This end shield closes a 1.5 kW motor and hangs it on an oil-filled gear case; 400 a year. The shaft lies level. Take z from the case's face into the motor, and angles from the horizontal. The case has an 80 mm bore, 6.5 mm deep, and sends four M8 screws 11 mm past its face at radius 57.5, angles 65, 115, 245 and 295. The motor body, 124 mm outside, starts at z 16, its bore 103 mm for the first 4 mm and 101 mm just behind; four M5 tie screws arrive through it at radius 57, angles 45, 135, 225 and 315. The shaft needs a 47 × 14 bearing at z 7 to 21, fixed endways, and a 35 × 7 lip seal ending at z 1.5. A circlip for a 20 mm shaft turns just ahead of the bearing. The winding begins at z 22 and is 62.5 mm across inside; the rotor's end ring begins at z 29. About 13 kg of motor hangs from the shield, and the bearing pushes with up to 1.2 kN. Oil that passes the seal must not reach the winding.

Everything that matters here is concentric: the 80 mm spigot, the bearing seat and the register in the motor body. Turning from 6061-T6 bar holds them true to one another, and the alloy takes threads.

The disc is 128 mm across and 16 mm thick, so the tie screws find about 10.5 mm of thread, twice their diameter. A 3 mm register centres the body. The bearing sits in a 58 mm boss with a circlip groove behind it. On the spigot, a groove holds an O-ring of 2 mm cord against the gear oil.

Between seal and bearing I leave a 31 mm chamber, which also clears the shaft's circlip. A 4 mm hole runs from it straight down to the rim, so leaked oil drips out before it reaches the bearing.

Six pockets, 12 mm deep, take out weight. They leave a 7 mm floor and 10 mm ribs between boss and rim.

The model, in CadQuery:

```python
"""Front shield."""

import math
import cadquery as cq

EDGE = 0.5  # lead-in chamfer
SLIP_FIT = 0.03
REGISTER_PLAY = 0.07
B6204 = (20, 47, 14)
MOTOR_SEAL = (18, 35, 7)
CLIP_47 = (49.5, 1.75, 1.85)
SHIELD_D = 128
SHIELD_T = 16
SHIELD_EDGE = 1
TIE_R = 57
TIE_M = 5
TIE_ANGLES = (45, 135, 225, 315)
FLANGE_R, FLANGE_M, FLANGE_ANGLES = 57.5, 8, (65, 115, 245, 295)
SPIGOT_D = 80
SPIGOT_L = 6
REGISTER_L = 3
O_GROOVE_D = 76.8
O_GROOVE_W = 2.7
O_GROOVE_Z = -4
FRONT_BOSS_D = 58
FRONT_BOSS_END = 25
FRONT_SEAL_Z = 1.5
FRONT_BEARING_Z = 7
CLIP_WAY_D = 31
DRAIN_D, DRAIN_Z = 4, 4  # oil that passes the motor seal runs out below, ahead of the bearing
POCKET_D, POCKET_BORE, POCKET_R, RIB_W, POCKET_DEPTH = 94, 60, 4.5, 10, 12
FRONT_POCKETS = range(0, 360, 60)
STATOR_D = 103


def polar(radius, angle):
    return radius * math.cos(math.radians(angle)), radius * math.sin(math.radians(angle))


def around(radius, angles):
    return [polar(radius, angle) for angle in angles]


def half_section(outside, inside):
    """The section to revolve, between two contours of (diameter, z) that both run toward +z."""
    points = [(d / 2, z) for d, z in outside + inside[::-1]]
    return cq.Workplane("XZ").polyline(points).close()


spigot_d = SPIGOT_D - SLIP_FIT
register_d = STATOR_D - REGISTER_PLAY
register_end = SHIELD_T + REGISTER_L

OUTSIDE = [
    (spigot_d - 2 * SHIELD_EDGE, -SPIGOT_L),
    (spigot_d, -SPIGOT_L + SHIELD_EDGE),
    (spigot_d, 0),
    (SHIELD_D - 2 * SHIELD_EDGE, 0),
    (SHIELD_D, SHIELD_EDGE),
    (SHIELD_D, SHIELD_T - SHIELD_EDGE),
    (SHIELD_D - 2 * SHIELD_EDGE, SHIELD_T),
    (register_d, SHIELD_T),
    (register_d, register_end - SHIELD_EDGE),
    (register_d - 2 * SHIELD_EDGE, register_end),
    (FRONT_BOSS_D, register_end),
    (FRONT_BOSS_D, FRONT_BOSS_END - SHIELD_EDGE),
    (FRONT_BOSS_D - 2 * SHIELD_EDGE, FRONT_BOSS_END),
]
INSIDE = [
    (MOTOR_SEAL[1] + 2 * EDGE, -SPIGOT_L),
    (MOTOR_SEAL[1], -SPIGOT_L + EDGE),
    (MOTOR_SEAL[1], FRONT_SEAL_Z),
    (CLIP_WAY_D + 2 * EDGE, FRONT_SEAL_Z),
    (CLIP_WAY_D, FRONT_SEAL_Z + EDGE),
    (CLIP_WAY_D, FRONT_BEARING_Z - EDGE),
    (CLIP_WAY_D + 2 * EDGE, FRONT_BEARING_Z),
    (B6204[1], FRONT_BEARING_Z),
    (B6204[1], FRONT_BOSS_END - EDGE),
    (B6204[1] + 2 * EDGE, FRONT_BOSS_END),
]


def rib_pocket(z):
    """Pocket of 60 degrees between a shield's ribs, sunk from z."""
    top = cq.Workplane("XY", origin=(0, 0, z))
    wedge = (
        top.polyline([(RIB_W, 0)] + [(RIB_W + x, y) for x, y in around(POCKET_D, (-30, 30))])
        .close()
        .extrude(-POCKET_DEPTH)
    )
    return (
        cq.Workplane("XY", origin=(0, 0, z))
        .circle(POCKET_D / 2)
        .circle(POCKET_BORE / 2)
        .extrude(-POCKET_DEPTH)
        .intersect(wedge)
        .edges("|Z")
        .filter(lambda e: abs(e.Center().y) > 1)
        .fillet(POCKET_R)
    )


o_groove = (
    cq.Workplane("XY", origin=(0, 0, O_GROOVE_Z))
    .circle(SPIGOT_D / 2)
    .circle(O_GROOVE_D / 2)
    .extrude(O_GROOVE_W)
)
clip_groove = (
    cq.Workplane("XY", origin=(0, 0, FRONT_BEARING_Z + B6204[2]))
    .circle(CLIP_47[0] / 2)
    .extrude(CLIP_47[2])
)
drain = (
    cq.Workplane("XZ", origin=(0, -SHIELD_D / 2, DRAIN_Z))
    .circle(DRAIN_D / 2)
    .extrude(-((SHIELD_D - CLIP_WAY_D) / 2 + 1))
)
flange_holes = (
    cq.Workplane("XY")
    .pushPoints(around(FLANGE_R, FLANGE_ANGLES))
    .circle(FLANGE_M / 2)
    .extrude(SHIELD_T)
)
tie_holes = (
    cq.Workplane("XY")
    .pushPoints(around(TIE_R, TIE_ANGLES))
    .circle(TIE_M / 2)
    .extrude(SHIELD_T)
)

shield = half_section(OUTSIDE, INSIDE).revolve(360, (0, 0, 0), (0, 1, 0))
shield = shield.cut(o_groove).cut(clip_groove)

pocket = rib_pocket(SHIELD_T + REGISTER_L)
for angle in FRONT_POCKETS:
    shield = shield.cut(pocket.rotate((0, 0, 0), (0, 0, 1), angle))

result = shield.cut(drain).cut(flange_holes).cut(tie_holes)
```
